The large outer cover of a robotic mower keeps sun, rain and branches off the chassis and may take the mower's 118 N when it is tipped over. Measured from the ground under the rear axle, it rests on six seats for 3.9 mm screws driven from below, at (±100, 400 ahead, height 140), (±150, 172 ahead, 174) and (±108, 141 behind, 216). It stays clear of 220 mm wheels with axles at 110 and outer faces at ±206, and of a bumper whose top at 112 slides under it; the tail cover's edge rises from 172 at 110 behind to 219 at 190 behind. A sensor head, 252 wide from 370 ahead to 84 behind, comes up through the middle, with a bonded trim ring 4.3 deep round it that has a gate pad of 7 x 2.8 under its front edge, and a rain sensor plate of 13.6 x 29.6 with two M3 studs 15 apart sits at 102 right, 112 behind. 30,000 a year.

A visible part this large, in full sun and with no coat to protect it, calls for self-coloured ASA. Injection moulding makes it in one piece. Plastic must flow a long way through a part more than 600 mm long, so the wall is 3.5 mm.

The hem ends at 114, 2 mm above the bumper. The wheel arches have a radius of 125, which leaves 15 mm round the tyres for grass. Hem, arches and the slanted edge at the tail also form the mould's parting line, so no seam crosses the face.

Six bosses reach down from the skin to the seats. Screws enter them from below, and none shows. A tipped mower won't load them evenly, but even all 118 N on one boss would press the 41 mm² of its tip with only 2.9 MPa, and ASA yields at about 40. Round the head opening the skin steps down into a ledge for the trim ring. If the underside ran straight down to this ledge, the skin behind the head would thicken over its last 20 mm to 6.8 mm at the step, almost twice the wall, and would sink where it shows. So the underside stays 3.5 mm behind the face until 3.5 mm short of the step, and only there drops to the ledge, which leaves about 4.1 mm at the bend. A shallow dish with two 3.2 mm holes takes the rain plate.

CAD program (CadQuery, mm):

```python
"""Shell."""

import math
import cadquery as cq

WALL, SHELL_WALL = 3, 3.5  # covers; the shell is thicker for its long flow path
AXLE_Z = 110
SIDES = (1, -1)
SHELL_ROWS = [
    ((0, -437, 119), (0, -436, 121), (0, -420, 141), (0, -404, 161), (0, -387, 180)),
    ((55, -437, 119), (55, -436, 121), (49, -420, 141), (44, -404, 161), (40, -387, 180)),
    ((105, -437, 119), (105, -436, 121), (95, -420, 141), (86, -404, 161), (78, -387, 180)),
    ((134, -435, 119), (134, -434, 121), (123, -418, 141), (112, -402, 161), (101, -386, 180)),
    ((155, -424, 119), (154, -423, 121), (143, -409, 142), (132, -394, 162), (119, -379, 181)),
    ((169, -399, 119), (168, -398, 121), (157, -386, 143), (144, -373, 164), (129, -359, 184)),
    ((183, -363, 119), (182, -363, 121), (170, -353, 144), (156, -343, 166), (138, -333, 188)),
    ((193, -329, 119), (192, -329, 121), (180, -322, 146), (165, -315, 169), (146, -309, 191)),
    ((193, -292, 119), (192, -292, 121), (181, -288, 147), (166, -284, 171), (145, -280, 195)),
    ((192, -238, 119), (191, -238, 121), (180, -236, 149), (164, -234, 177), (143, -232, 201)),
    ((192, -184, 119), (191, -184, 121), (180, -183, 151), (163, -182, 182), (140, -182, 207)),
    ((191, -148, 119), (190, -148, 121), (179, -144, 152), (162, -139, 185), (138, -144, 212)),
    ((200, -133, 119), (198, -136, 121), (183, -131, 153), (160, -116, 189), (137, -118, 215)),
    ((208, -126, 134), (203, -132, 136), (187, -125, 164), (158, -104, 197), (136, -100, 218)),
    ((208, -116, 171), (202, -120, 175), (185, -110, 191), (156, -89, 209), (135, -82, 220)),
    ((208, -89, 207), (201, -92, 212), (182, -85, 218), (154, -69, 221), (134, -62, 223)),
    ((208, -50, 232), (198, -52, 238), (178, -49, 241), (153, -42, 232), (133, -39, 226)),
    ((208, -4, 241), (194, -5, 247), (173, -5, 248), (151, -8, 238), (132, -12, 230)),
    ((208, 42, 235), (186, 36, 243), (167, 30, 245), (147, 20, 239), (129, 13, 233)),
    ((208, 83, 211), (177, 74, 236), (160, 63, 242), (140, 48, 240), (122, 36, 236)),
    ((208, 117, 174), (167, 110, 232), (149, 96, 240), (129, 77, 242), (108, 62, 240)),
    ((187, 146, 196), (146, 140, 234), (130, 122, 242), (112, 102, 245), (93, 84, 244)),
    ((146, 174, 214), (116, 162, 240), (103, 140, 246), (89, 115, 247), (77, 92, 246)),
    ((92, 190, 224), (80, 178, 244), (72, 150, 247), (64, 122, 248), (55, 94, 247)),
    ((45, 189, 224), (40, 178, 245), (36, 150, 248), (32, 122, 249), (28, 94, 248)),
    ((0, 189, 224), (0, 178, 245), (0, 150, 248), (0, 122, 249), (0, 94, 248)),
]
HEM_Z, ARCH_R, ARCH_X = 114, 125, 184
TAIL_SEAM = ((110, 173), (190, 220))  # two points (y, z) of the slanted seam between shell and tail
ROOF_ROWS = [
    ((0, -385, 245), (0, -379, 253), (0, -359, 254.5)),
    ((35, -385, 245), (32, -379, 253), (22, -359, 254)),
    ((68, -385, 245), (60, -378, 252), (42, -359, 253.5)),
    ((91, -385, 245), (79, -376, 251), (56, -359, 252.5)),
    ((104, -375, 244), (88, -367, 250), (65, -352, 252)),
    ((111, -356, 242), (93, -351, 249), (67, -340, 251.5)),
    ((121, -330, 239), (97, -326, 249), (67, -321, 251.5)),
    ((130, -305, 237), (99, -303, 249), (67, -300, 251.5)),
    ((128, -276, 237), (99, -276, 249), (67, -274, 251.5)),
    ((126, -230, 237), (98, -230, 249), (67, -230, 251.5)),
    ((124, -180, 237), (97, -180, 249), (66, -180, 251.5)),
    ((123, -142, 237), (96, -142, 249), (66, -142, 251.5)),
    ((122, -116, 237), (95, -116, 249), (66, -116, 251.5)),
    ((122, -98, 237), (95, -98, 249), (66, -98, 251.5)),
    ((121, -80, 237), (94, -80, 249), (66, -80, 251.5)),
    ((121, -60, 237), (94, -60, 249), (65, -60, 251.5)),
    ((120, -38, 237), (93, -38, 249), (65, -38, 251.5)),
    ((119, -12, 238), (92, -13, 249), (65, -14, 251.5)),
    ((118, 12, 239), (91, 10, 249), (65, 9, 251.5)),
    ((113, 33, 241), (88, 30, 250), (65, 30, 251.5)),
    ((100, 58, 245), (82, 51, 251), (65, 47, 252)),
    ((87, 78, 248), (75, 69, 252), (63, 59, 252.5)),
    ((73, 85, 249), (65, 75, 253), (55, 64, 253)),
    ((53, 86, 249), (48, 77, 253), (42, 64, 253.5)),
    ((27, 86, 249), (24, 77, 254), (21, 64, 254)),
    ((0, 86, 249), (0, 77, 254), (0, 64, 254)),
]
HEAD_INSET = 1.5
HEAD_SEAL = 2.25
FACE_LEAN = 15
HEAD_LEAN = [FACE_LEAN] * 4 + [11, 5, 3] + [1.5] * 19  # degrees, row by row
COLLAR_RISE = [13] * 4 + [13, 11, 9, 8, 7, 6, 5, 5, 5, 5, 5, 4, 4, 3, 2, 2, 1, 1, 0, 0, 0, 0]
COLLAR_DEPTH = 4.3
GATE_PAD, GATE_PAD_Z = (7, 2.8), SHELL_ROWS[0][4][2] - COLLAR_DEPTH - 0.2  # under the collar's front edge, in a window of the shell's ledge
BIG_PILOT = 3.2
BIG_BOSS = 8.5
DRAFT = 1
GATE_RELIEF = 0.6  # depth of the pockets that take the vestige of the rain plate's gate, either way round
CHASSIS_WALL = 4
RIM_Z = 170
SHELL_POSTS = [(100, -400, 140), (150, -172, RIM_Z + CHASSIS_WALL), (108, 141, 216)]  # where the shell's bosses stand
RAIN_AT, RAIN_PITCH, RAIN_DISH, RAIN_Z = (-102, 112), 15, (14, 30), 239


def tan(degrees):
    return math.tan(math.radians(degrees))


def flipped(p):
    return cq.Vector(-p.x, p.y, p.z)


def outline(points):
    """The closed, symmetric cubic spline of a control polygon."""
    ends = [(a * 2 + b) * (1 / 3) for a, b in (points[:2], points[:-3:-1])]
    knots = [(a + p * 4 + b) * (1 / 6) for a, p, b in zip(points, points[1:], points[2:])]
    through = [cq.Vector(0, ends[0].y, ends[0].z), *knots, cq.Vector(0, ends[1].y, ends[1].z)]
    start, end = cq.Vector(3 * ends[0].x, 0, 0), cq.Vector(-3 * ends[1].x, 0, 0)
    parameters = [float(i) for i in range(len(through))]
    right = cq.Edge.makeSpline(through, tangents=[start, end], parameters=parameters, scale=False)
    left = cq.Edge.makeSpline([flipped(p) for p in through[::-1]], tangents=[end, start], parameters=parameters, scale=False)
    return cq.Wire.assembleEdges([right, left])


def hull(*runs):
    """The solid lofted through outlines. Each run is one smooth band, creased against the next; flat first and last outlines are capped."""
    bands = [runs[0], *([a[-1], *b] for a, b in zip(runs, runs[1:]))]
    faces = []
    for band in bands:
        if len(band) > 1:
            loft = cq.Solid.makeLoft([outline(r) for r in band], len(band) == 2)
            faces += [f for f in loft.Faces() if len(f.Edges()) == 4]  # the band's two sides, without end caps
    if runs[0][0] is not runs[-1][-1]:
        faces += [cq.Face.makeFromWires(outline(r)) for r in (runs[0][0], runs[-1][-1])]
    return cq.Workplane(obj=cq.Solid.makeSolid(cq.Shell.makeShell(faces)))


def ways(ring):
    """The direction of an outline at each of its points."""
    around = [flipped(ring[1]), *ring, flipped(ring[-2])]
    return [((b - p).normalized() + (p - a).normalized()).normalized() for a, p, b in zip(around, ring, around[2:])]


def inset(ring, by, up=0.0):
    """An outline moved inward in plan, and up."""
    return [p + cq.Vector(-w.y, w.x, 0).normalized() * by + cq.Vector(0, 0, up) for p, w in zip(ring, ways(ring))]


def level(ring, z):
    """An outline carried to the height z."""
    return [cq.Vector(p.x, p.y, z) for p in ring]


def behind(rings, depth):
    """The outlines of a surface, moved behind it by depth, mitred at the creases."""
    moved = []
    for j, ring in enumerate(rings):
        moved.append([])
        for i, (p, w) in enumerate(zip(ring, ways(ring))):
            normals = [(rings[k + 1][i] - rings[k][i]).cross(w).normalized() for k in (max(j - 1, 0), min(j, len(rings) - 2))]
            moved[-1].append(p + (normals[0] + normals[1]) * (depth / (1 + normals[0].dot(normals[1]))))
    return moved


def column(rows, k):
    return [cq.Vector(*row[k]) for row in rows]


def blend(rings, t):
    """The outline at t of the Bezier surface that these outlines control."""
    while len(rings) > 1:
        rings = [[p + (q - p) * t for p, q in zip(a, b)] for a, b in zip(rings, rings[1:])]
    return rings[0]


COLLAR_LINE = column(SHELL_ROWS, 4)
ROOF_EDGE = column(ROOF_ROWS, 0)


def shell_surface(depth=0.0):
    """The shell's outlines, depth behind its face: skirt, lip, and five over the shoulder."""
    lip = column(SHELL_ROWS, 0)
    shoulder = [blend([column(SHELL_ROWS, k) for k in range(1, 5)], t / 4) for t in range(5)]
    return behind([inset(lip, -0.8, -30), lip, *shoulder], depth)


def seam_z(y):
    (y0, z0), (y1, z1) = TAIL_SEAM
    return z0 + (y - y0) * (z1 - z0) / (y1 - y0)


def under_hem(reach=300):
    """All that lies below the shell's hem, wheel arches and tail seam."""
    side = [(-600, -50), (300, -50), (300, seam_z(300)), (60, seam_z(60)), (0, HEM_Z), (-600, HEM_Z)]
    below = cq.Workplane("YZ", origin=(-reach, 0, 0)).polyline(side).close().extrude(2 * reach)
    for s in SIDES:
        hub = cq.Plane(origin=(s * ARCH_X, 0, AXLE_Z), xDir=(0, 0, -1), normal=(s, 0, 0))
        below = below.union(cq.Workplane(hub).circle(ARCH_R).extrude(reach - ARCH_X))
    return below


def head_wall(heights, depth=0.0):
    """The head's outline at the given heights, depth behind its face."""
    top = inset(ROOF_EDGE, HEAD_INSET + depth, -HEAD_SEAL)
    return [cq.Vector(p.x, p.y, z) + cq.Vector(-w.y, w.x, 0).normalized() * ((p.z - z) * tan(lean)) for p, w, z, lean in zip(top, ways(ROOF_EDGE), heights, HEAD_LEAN)]


def collar_rings():
    """The collar's outer and inner edge, on its face."""
    return inset(COLLAR_LINE, 0.5), head_wall([p.z + rise for p, rise in zip(COLLAR_LINE, COLLAR_RISE)], -0.5)


def cone(d, z0, z1, draft=0.6):
    height = abs(z1 - z0)
    return cq.Workplane(obj=cq.Solid.makeCone(d / 2, d / 2 - height * tan(draft), height, cq.Vector(0, 0, z0), cq.Vector(0, 0, z1 - z0)))


def pilot(d, z0, z1):
    """A screw's pilot hole, with a lead-in at its mouth z0."""
    profile = [(0, z0 - 1), (d / 2 + 0.5, z0 - 1), (d / 2 + 0.5, z0), (d / 2, z0 + 0.5), (d / 2 - (z1 - z0) * tan(0.5), z1), (0, z1)]
    return cq.Workplane("XZ").polyline(profile).close().revolve(360, (0, 0, 0), (0, 1, 0))


def oblong(w, l, r):
    return cq.Sketch().rect(w, l).vertices().fillet(r)


ELECTRODES = [(RAIN_AT[0], RAIN_AT[1] + s * RAIN_PITCH / 2) for s in SIDES]


def shell_ledge():
    """Outlines of the step that the collar lies on: its top (outer, inner), its underside (inner, outer), and the bend where the shell's underside drops to it."""
    outer, inner = collar_rings()
    top = [inset(COLLAR_LINE, 0.15, -COLLAR_DEPTH - 0.15), inset(blend([outer, inner], 0.45), 0, -COLLAR_DEPTH - 0.05)]
    low = [inset(top[1], 0.05, -2.2), inset(top[0], -0.2, -2.4)]
    foot = [q + (q - p).normalized() * 2 for p, q in zip(*low)]  # the ledge runs on under the step, to carry it
    bend = []  # the skin keeps its wall until as far short of the step, or it would sink there
    for p, w, a, b in zip(COLLAR_LINE, ways(COLLAR_LINE), *shell_surface(SHELL_WALL)[:-3:-1]):
        out = cq.Vector(w.y, -w.x, 0).normalized()
        bend.append(a + (b - a) * ((SHELL_WALL - (a - p).dot(out)) / (b - a).dot(out)))
    return [*top, low[0], foot, bend]


def make_shell():
    out, inner, ledge = shell_surface(), shell_surface(SHELL_WALL), shell_ledge()
    room = shell_room(WALL / 2)
    part = hull(out[:2], [out[2]], out[3:], *([r] for r in ledge), inner[-2:1:-1], [inner[1]], [inner[0]], [out[0]])
    part = part.cut(under_hem())
    for x, y, z in SHELL_POSTS:
        for s in SIDES:
            upright = cq.Edge.makeLine(cq.Vector(s * x, y, 0), cq.Vector(s * x, y, 300))
            roof = min(v.Z for v in upright.intersect(part.val()).Vertices())
            stub = cone(BIG_BOSS + 0.8, z + 40, z).translate((s * x, y, 0))
            part = part.union(stub.intersect(room))
            part = part.cut(pilot(BIG_PILOT, z, roof - 0.5).translate((s * x, y, 0)))

    rain = cq.Workplane("XY", origin=(*RAIN_AT, RAIN_Z + 12))
    boss = rain.placeSketch(oblong(RAIN_DISH[0] + 4.6, RAIN_DISH[1] + 4.6, 9)).extrude(-12 - WALL, taper=DRAFT)
    part = part.union(boss.intersect(room))
    dish = rain.placeSketch(oblong(RAIN_DISH[0] + 0.4, RAIN_DISH[1] + 0.4, 7)).extrude(-12, taper=DRAFT)
    part = part.cut(dish)
    part = part.cut(cq.Workplane("XY", origin=(0, 0, RAIN_Z - 4)).pushPoints(ELECTRODES).circle(3.2 / 2).extrude(5))
    for s in SIDES:
        spot = (RAIN_AT[0] + s * (RAIN_DISH[0] / 2 - 1.6), RAIN_AT[1], RAIN_Z + 0.1)
        part = part.cut(cq.Workplane("XY", origin=spot).rect(2.8, 3.6).extrude(-GATE_RELIEF - 0.1, taper=DRAFT))

    width, length = GATE_PAD[0] + 2, GATE_PAD[1] + 1
    window = cq.Workplane("XY").box(width, length, 9, centered=(True, True, False))
    return part.cut(window.translate((0, COLLAR_LINE[0].y + 0.25 + length / 2, GATE_PAD_Z - 4)))


def shell_room(depth):
    """All that lies under the shell, up to depth behind its face."""
    rings = shell_surface(depth)
    return hull([level(rings[0], 20)], [rings[0]], [rings[1]], [rings[2]], rings[3:], [level(inset(rings[-1], 4), 170)])


result = make_shell()
```
